We need a closure for the motor end of a robot's base axis that also carries its electrical socket. Take y from the axis's centreline, positive to the right as you face this end from outside, and z up from its mounting face, in mm. The end to be closed shows a channel 130 wide up to z 55 and, above a slot, a cover 112 wide from z 69.5 to 76 with 4 mm bevels. The channel has M3 threads, 9 deep, at y ±60, z 27 and y ±29, z 6; the cover has them at y ±35, z 71.5. The socket sits at y −40, z 24. It has an M20 x 1.5 thread 8 long with a flat 9 from its axis, facing +y, a 27 flange outside and a 4 thick nut inside. The motor ends 10 inside the channel. The axis is bolted to a flat plate at z 0, which runs on under this part. Hands push and pull the plug. Dry indoor use; 400 a year.

One shell has to cover channel, slot and cover, so its outline steps from 130 mm wide to 112 mm. I mould it in ABS. Every feature lies along the direction of pull, so a plain two-part tool makes it; at 400 a year slides would be hard to pay for.

The shell is 8 mm deep with 2.5 mm walls and 1° of draft. The socket's 8 mm thread passes the wall and still fills its 4 mm nut. The hole is 20.5 mm with a flat 9.25 mm from its centre, which keeps the socket from turning when the plug's ring is tightened.

Each of the six screws has a boss, 6.4 mm wide, that runs into the nearest wall and reaches down to the rim. The screws therefore press on the metal ends and do not bend the shell. The lower edge starts at z 0.4, so the cap never lifts the axis off its plate.

CAD program (build123d, mm):

```python
"""X motor cap, lying with its rim on z = 0. Here x is the brief's y, y is the brief's z, and z points out of the axis's end."""

import math
from types import SimpleNamespace as Sizes
from build123d import *

CLEARANCE = {2: 2.4, 3: 3.4, 4: 4.5, 5: 5.5, 6: 6.6}
PIN = 4
DOWEL = 5
SLIP = 0.02
UP = (0, 0, 1)


def grid(xs, ys):
    return [(x, y) for x in xs for y in ys]


def both(*sizes):
    return [side * size for size in sizes for side in (-1, 1)]


def row(first, last, count):
    return [first + (last - first) * k / (count - 1) for k in range(count)]


PLATE_T = 12
POST_H = 22
PAD_H = 12
PLATE_TOP = PAD_H + POST_H + PLATE_T
RISER_T = 12
RISER_TOP = PLATE_TOP + RISER_T
GUIDE_EG15 = Sizes(size="Large", width=15, rail_h=12.5, height=24, under=4.5, block_w=34, block_l=56.8, holes=(26, 26), tapped=6, block_screw=(4, 12),
                   screw=(4, 14), pitch=60, sunk=5.3, inlet=(7, 5.7, 18.5))  # inlet: diameter, length and height of the grease nipple
GUIDE_MGW12 = Sizes(size="Wide", width=24, rail_h=8.5, height=14, under=3.4, block_w=40, block_l=46.1, holes=(15, 28), tapped=3.6, block_screw=(3, 6),
                    screw=(4, 10), pitch=40, sunk=4.5, inlet=(2, 0, 11.2))  # an oil hole in place of the nipple
GUIDE_MGN15 = Sizes(size="Small", width=15, rail_h=10, height=16, under=4, block_w=32, block_l=42.1, holes=(20, 25), tapped=4, block_screw=(3, 6),
                    screw=(3, 10), pitch=40, sunk=4.5, inlet=(4.5, 4.5, 13))
DRIVE_15 = Sizes(size="Large", free_size="Large", d=15, root=12.6, journal=12, end=10, fixed=(12, 28, 8), free=(10, 26, 8), clip=(9.6, 13, 1), lock_nut=(19, 8),
                 shoulder=4, shoulder_d=24, ring=30, ring_bore=23, spacer_d=16.5, coupling=(32, 28), hub_screw=(3, 10, 11.5), coupling_room=36,
                 nut_d=28, nut_l=42, flange=(46, 40, 32, 8), nut_holes=(15.5, 11.5), nut_screw=4)
DRIVE_12 = Sizes(size="Small", free_size="Small", d=12, root=10.2, journal=8, end=6, fixed=(8, 22, 7), free=(8, 22, 7), clip=(7.6, 10.5, 0.8), lock_nut=(14, 6.5),
                 shoulder=3, shoulder_d=18, ring=24, ring_bore=17.5, spacer_d=12, coupling=(19, 20), hub_screw=(2, 6, 6.5), coupling_room=26,
                 nut_d=22, nut_l=30, flange=(36, 30, 26, 6), nut_holes=(11.5, 9.5), nut_screw=3)
DRIVE_12_BELT = Sizes(**vars(DRIVE_12) | dict(size="Medium", journal=10, end=8, fixed=(10, 26, 8), lock_nut=(16, 8), shoulder_d=21, ring=28, ring_bore=20, spacer_d=14.5))
SERVO_200 = Sizes(square=60, length=70, flange=6, pilot=50, pilot_h=3, circle=70, screw=5, shaft=14, shaft_l=30, brake=0, torque=0.64, peak=1.91)
SERVO_100 = Sizes(square=40, length=68.5, flange=5, pilot=30, pilot_h=2.5, circle=46, screw=4, shaft=8, shaft_l=25, brake=0, torque=0.32, peak=0.95)
SERVO_100_BRAKE = Sizes(**vars(SERVO_100) | dict(length=109, brake=40.5))
BUMPER_16 = Sizes(piece="Large bumper", d=16, h=20, stud=4)  # X: 10 J in 8 mm, 3.1 kN
BUMPER_12 = Sizes(piece="Medium bumper", d=12, h=16, stud=4)  # Y: 4.5 J in 6.5 mm, 1.8 kN
BUMPER_8 = Sizes(piece="Bumper", d=8, h=10, stud=3)  # Z: 1.1 J in 4 mm, 0.7 kN
SPACER_L = 3
SOCKET_THREAD = 20
SOCKET_FLAT = 1
SOCKET_PLAY = 0.5
CAP_T, CAP_WALL, CAP_BOSS, CAP_LIFT, DRAFT = 8, 2.5, 3.2, 0.4, 1  # a cap stays clear of the face that its module is bolted to
COVER_T = 3
COVER_BEVEL = 4
SEAT_DEPTH = 1
RAIL_GAP = 0.5
END_SCREW_INSET = 6
RIB_MARGIN = 2
TABLE_GAP = 1.5
FLAG_T = 1
COVER_SCREW_Y = 14


class Module:
    """The sizes that follow from a module's own."""

    def __init__(self):
        d, g = self.drive, self.guide
        self.seat = self.floor - SEAT_DEPTH
        self.deck = self.seat + g.height
        self.wing_top = self.height + TABLE_GAP
        self.table_top = self.wing_top + self.table_t
        self.cover_under = self.height - COVER_T
        self.first = (self.end_l + self.housing_x - self.stroke) / 2
        self.last = self.first + self.stroke
        reach = self.slider_l / 2 + self.bumper.h
        self.range = [self.end_l + reach - self.at, self.housing_x - reach - self.at]  # from bumper to bumper
        self.bearings_end = d.shoulder + 2 * d.fixed[2]
        self.thread_end = self.bearings_end + SPACER_L + d.lock_nut[1] + 1
        self.motor_x = self.housing_x + self.housing_l
        self.free_x = self.end_l - 1 - d.free[2]
        self.rail_x = self.end_l + RAIL_GAP
        self.rail_l = self.housing_x - RAIL_GAP - self.rail_x
        holes = int((self.rail_l - 20) // g.pitch) + 1
        self.rail_holes = [self.rail_l / 2 + (k - (holes - 1) / 2) * g.pitch for k in range(holes)]
        self.rail_screws = grid([self.rail_x + x for x in self.rail_holes], self.rails)
        self.blocks = grid(both(self.block_x), self.rails)
        self.block_screws = [(x + u, y + v) for x, y in self.blocks for u, v in grid(both(g.holes[0] / 2), both(g.holes[1] / 2))]
        self.datum_y = max(self.rails) - g.block_w / 2 if self.keel else g.block_w / 2
        self.bumpers = grid(both(self.bumper_y), [self.bumper_z])
        self.rib = [self.bumper_z + z for z in both(self.bumper.d / 2 + RIB_MARGIN)]
        self.nut_screws = [(y, self.axis + z) for y, z in grid(both(d.nut_holes[0]), both(d.nut_holes[1]))]
        self.motor_screws = grid(both(self.motor.circle / 8 ** 0.5), both(self.motor.circle / 8 ** 0.5))
        self.wing_screws = grid(self.wing_screw_xs, both(self.wing_screw_y))
        self.wing_pins = [(-self.wing_pin_x, -self.wing_screw_y), (self.wing_pin_x, self.wing_screw_y)]
        self.end_screws, self.end_pins = (grid([self.end_l - END_SCREW_INSET], ys) for ys in (self.end_screw_ys, both(self.end_pin_y)))
        self.housing_pins = [(x, 0) for x in sorted({x for x, _ in self.housing_screws})]
        self.block_pins = self.end_pins + [(self.housing_x + x, y) for x, y in self.housing_pins]
        self.cover_screws = grid((self.end_cover_x, self.housing_x + self.housing_cover_x), both(COVER_SCREW_Y)) if not self.cover_ports else []
        self.board_y = self.flag_y - FLAG_T / 2
        self.board_x = self.first + self.flag_x - 32
        self.board_l = self.stroke + 68
        self.board_holes = row(5, self.stroke + 49, math.ceil((self.stroke + 44) / 150) + 1)
        self.sensors = (27, self.stroke + 17, self.stroke + 37)  # near limit, home, far limit; home lies at the motor end, so Z homes upward
        self.board_screws = [(self.board_x + x, self.board_y) for x in self.board_holes]


class BaseSlide(Module):
    name, stroke, lead, at = "X", 250, 20, 269
    length, width, height, wall_top, wall, lip, groove = 584, 130, 76, 55, 5, 59, 15
    ports, cover_ports, cover_half, channel = grid(both(60), [27]) + grid(both(29), [6]), grid(both(35), [71.5]), 56, 42
    table_l, table_t, wing, recess = 130, 9, 67, 30
    guide, drive, motor, floor, axis = GUIDE_EG15, DRIVE_15, SERVO_200, 10, 41
    rails, block_x, slider_l = both(38), 30, 108
    half, shelf_top, keel, keel_z, nut_x, pocket, pocket_r, web = 57.5, 66.5, 20.5, 24, 48, 26, 5.5, 8
    wing_screw, wing_screw_xs, wing_screw_y, wing_pin_x = 4, (-44, 0, 44), 62, 25
    table_screw, table_holes, table_dowel, table_dowels = 6, grid(both(48), both(48)), DOWEL + SLIP, grid([0], both(48))
    bumper, bumper_y, bumper_z = BUMPER_16, 36, 45
    end_l, end_half, end_top, end_screw_ys, end_pin_y, block_screw = 18, 46, 66, both(8, 40), 20, 5
    housing_x, housing_l, housing_half, housing_top, housing_screws = 427, 77, 30, 71.5, grid((10, 60), both(12))
    flag_x, flag_y, socket, earth = 20, -12, (-40, 24), (512, -52)
    mount_screw, mount_holes, mount_dowels = 6, grid((40, 292, 544), both(53.5)), grid((166, 418), [53.5])


class SmallModule(Module):
    height, wall_top, groove, cover_ports, end_cover_x = 68, 53, 26, [], 10
    table_l, table_t = 110, 9
    floor, axis, rails = 8, 42, [0]
    shelf_top, keel, nut_x, pocket, pocket_r, web = 60.5, 0, 11, 19.5, 4.5, 5.5
    end_l, end_top, block_screw = 16, 65, 4
    housing_half, housing_top, flag_x, wing_pin_x, table_screw, mount_screw = 22, 65, 0, 0, 5, 5


class Arm(SmallModule):
    name, stroke, lead, at, motor = "Y", 300, 20, 281, SERVO_100
    length, width, lip, cover_half, channel, wing, recess = 584, 86, 34, 32, 0, 43, 14
    wall, earth = 8, (560, 28)
    ports, socket = grid(both(37.5), (12, 40)), (0, 24)
    table_l = 100  # shorter than the adapter, so that it stays clear of the cover's screws when the bumpers are squeezed
    table_holes, table_dowel, table_dowels = grid(both(41), both(36)), DOWEL + SLIP, grid([0], both(24))
    guide, block_x, drive = GUIDE_MGW12, 23.5, DRIVE_12  # the wide rail bears Z's 9 N m of roll with 140 N m static
    slider_l, half, flag_y, wing_screw, wing_screw_xs, wing_screw_y = 78, 32, -26.5, 4, both(22), 38
    bumper, bumper_y, bumper_z, end_half, end_screw_ys, end_pin_y = BUMPER_12, 25, 42, 31, both(6, 25), 15
    housing_x, housing_l, housing_cover_x, housing_screws = 433, 64, 10, grid((8, 46), both(13))
    mount_holes, mount_dowels = grid((437, 487, 537), both(29)), grid((462, 512), [0])


class Upright(SmallModule):
    name, stroke, lead, at, motor = "Z", 150, 10, 145, SERVO_100_BRAKE
    length, width, wall, lip, cover_half, channel, wing, recess = 310, 68, 4, 28.5, 26, 10, 36, 14
    ports = grid(both(29.5), (5.5, 43))
    wing_screw, wing_screw_xs, wing_screw_y, housing_cover_x = 3, both(40), 31.5, 15
    table_holes = grid(both(20, 40), both(22.5))  # the tool face
    table_dowel, table_dowels = PIN, grid([0], both(22.5))
    guide, block_x, drive, slider_l, half, flag_y = GUIDE_MGN15, 25, DRIVE_12_BELT, 90, 25, -22.5
    bumper, bumper_y, bumper_z, end_half, end_screw_ys, end_pin_y = BUMPER_8, 21, 27.5, 25, both(20), 10
    housing_x, housing_l, housing_screws = 282, 28, grid((5.5, 22.5), both(13))
    housing_half = 21  # its top lies within the flat of the cover's underside
    mount_holes, mount_dowels = grid((94, 134), both(22)), grid([114], both(22))


X, Y, Z = BaseSlide(), Arm(), Upright()
X_CENTRE, X_START, ARM_BACK, ARM_Z, Y_START, Z_BOTTOM = 236, -294, -28, 199, -251, 85
ADAPTER_T = 12
X.place = Plane((X_CENTRE, X_START, RISER_TOP), (0, 1, 0), UP).location
Y.place = Plane((Y_START, ARM_BACK, ARM_Z), (1, 0, 0), (0, -1, 0)).location
Z.place = Plane((Y_START + Y.at, ARM_BACK - Y.table_top - ADAPTER_T, Z_BOTTOM), UP, (0, -1, 0)).location
HEAD_PLATE_T = 8
MOTOR_PLATE_T = 5
PULLEY_FACE = 12
PULLEY_HUB = 7
PULLEY_Z, PULLEY_L = HEAD_PLATE_T + MOTOR_PLATE_T + 1, PULLEY_FACE + PULLEY_HUB
Z.thread_end, Z.screw_end = Z.length + PULLEY_Z - Z.housing_x, Z.length + PULLEY_Z + PULLEY_L
for module in (X, Y):
    module.screw_end = module.motor_x - module.motor.shaft_l - 1
PLUG_REACH, Y.plug_drop, Z.plug_drop = 28, 29, 45


def facing(way, level, points):
    """Places on a face that looks along an axis; the points give the two other coordinates."""
    k = [abs(w) for w in way].index(1)
    return [Plane((*p[:k], level, *p[k:]), z_dir=way).location for p in points]


def keyed(places, thread, depth):
    """A socket's hole, with its flat toward each place's y."""
    r = (thread + SOCKET_PLAY) / 2
    with BuildSketch(*(Plane(place) for place in places)) as outline:
        Circle(r)
        with Locations((0, -SOCKET_FLAT)):
            Rectangle(4 * r, 2 * r, mode=Mode.INTERSECT)
    extrude(outline.sketch, -depth, mode=Mode.SUBTRACT)


def drafted(outline, height):
    with BuildPart() as form:
        extrude(outline, height, dir=UP)
        draft(form.faces().filter_by(Plane.XY, reverse=True), Plane.XY, DRAFT)
    return form.part


def mirrored(half):
    return [*half, *((-y, z) for y, z in reversed(half))]


def cap_corners(m):
    side = m.width / 2
    return mirrored([(side, CAP_LIFT), (side, m.wall_top - 2), (m.cover_half, m.wall_top + 4), (m.cover_half, m.height - COVER_BEVEL), (m.cover_half - COVER_BEVEL, m.height)])


def cap_outline(m):
    with BuildSketch() as outline:
        Polygon(*cap_corners(m), align=None)
        fillet(outline.vertices(), 3.5)
    return outline.sketch


def cap_room(m):
    """The cap's hollow, less a boss at each screw that runs into the nearest walls."""
    with BuildSketch() as room:
        Polygon(*cap_corners(m), align=None)
        offset(amount=-CAP_WALL, kind=Kind.INTERSECTION)
        for y, z in m.ports + m.cover_ports:
            out = math.copysign(20 if m.width / 2 - abs(y) < 8 else 0, y)
            rise = -20 if z < 8 else 20 if m.height - z < 8 else 0
            with Locations((y + out / 2, z + rise / 2)):
                RectangleRounded(2 * CAP_BOSS + abs(out), 2 * CAP_BOSS + abs(rise), CAP_BOSS - 0.5, mode=Mode.SUBTRACT)
        fillet([v for v in room.vertices() if all(math.dist((v.X, v.Y), port) > CAP_BOSS + 0.1 for port in m.ports + m.cover_ports)], 1.4)
    return room.sketch


def cap_socket(at):
    return Pos(*at, CAP_T) * Rot(0, 0, -90)


m = X
socket = X.socket

with BuildPart() as shell:
    add(drafted(cap_outline(m), CAP_T))
    fillet(shell.faces().sort_by(Axis.Z)[-1].edges(), 1.2)
    with BuildPart(mode=Mode.SUBTRACT) as room:
        add(drafted(cap_room(m), CAP_T - CAP_WALL))
        fillet(room.faces().sort_by(Axis.Z)[-1].edges(), 1.1)
    with Locations(*facing(UP, CAP_T / 2, m.ports + m.cover_ports)):
        Cone(CLEARANCE[3] / 2 + CAP_T * math.tan(math.radians(DRAFT)), CLEARANCE[3] / 2, CAP_T, mode=Mode.SUBTRACT)
    if socket:
        keyed([cap_socket(socket)], SOCKET_THREAD, CAP_T)

result = shell.part
```
